- Joins a thin copper capillary to the much wider inlet of a chiller's evaporator, and seals the ring between them for good.
- Datum: the lower end of the evaporator tube, which stands upright and opens downward.
- Evaporator tube: stainless steel, 8 mm outside, 6.6 mm bore.
- Capillary: 2 mm outside, on the same axis; it passes right through and ends inside the evaporator tube.
- Joined to the evaporator tube by torch on the bench with the unit upside down, so the piece is dropped in from above and must stay at its depth by itself. The capillary is brazed in later, in the cabinet, with the tube's mouth downward.
- Propane at 12 bar at most, down to below -20 °C.
- 2,000 a year.

Two brazed rings do the whole job, so the piece is a small stepped bush turned from copper bar. Silver braze joins copper both to the stainless tube and to the capillary.

The upper part is 6.5 mm across and enters the evaporator tube by 6.5 mm, with 0.05 mm of gap a side. The 2.1 mm bore leaves the same gap round the capillary. Braze is drawn into gaps of that size. A 0.5 mm chamfer helps the bush find the tube.

Below it a collar of 8 mm, as wide as the tube, is 4 mm high. It rests on the tube's end, so the bush can't sink in while it is heated. The torch that later joins the capillary can melt the outer ring again, and the bush could then slip down; it must be held up against the tube until both rings have set.

At 12 bar the gas pushes with 1.2 × 34 mm² = 41 N. Spread over 6 mm of lap, about 122 mm², that is 0.3 MPa in the braze.

CAD program (build123d, mm):

```python
"""Capillary sleeve."""

from build123d import *

FRONT = Plane.XZ
COIL_D = 8
LINE_D = 6.5
CAPILLARY_D = 2


def turned(*profile):
    """A round body from its (radius, z) profile."""
    with BuildPart() as body:
        with BuildSketch(FRONT):
            Polygon(*profile, align=None)
        revolve(axis=Axis.Z)
    return body.part


SLEEVE = [(COIL_D / 2, -4), (COIL_D / 2, 0), (LINE_D / 2, 0), (LINE_D / 2, 6), (LINE_D / 2 - 0.5, 6.5)]
outside = SLEEVE
bore = CAPILLARY_D + 0.1

result = turned((bore / 2, outside[0][1]), *outside, (bore / 2, outside[-1][1]))
```
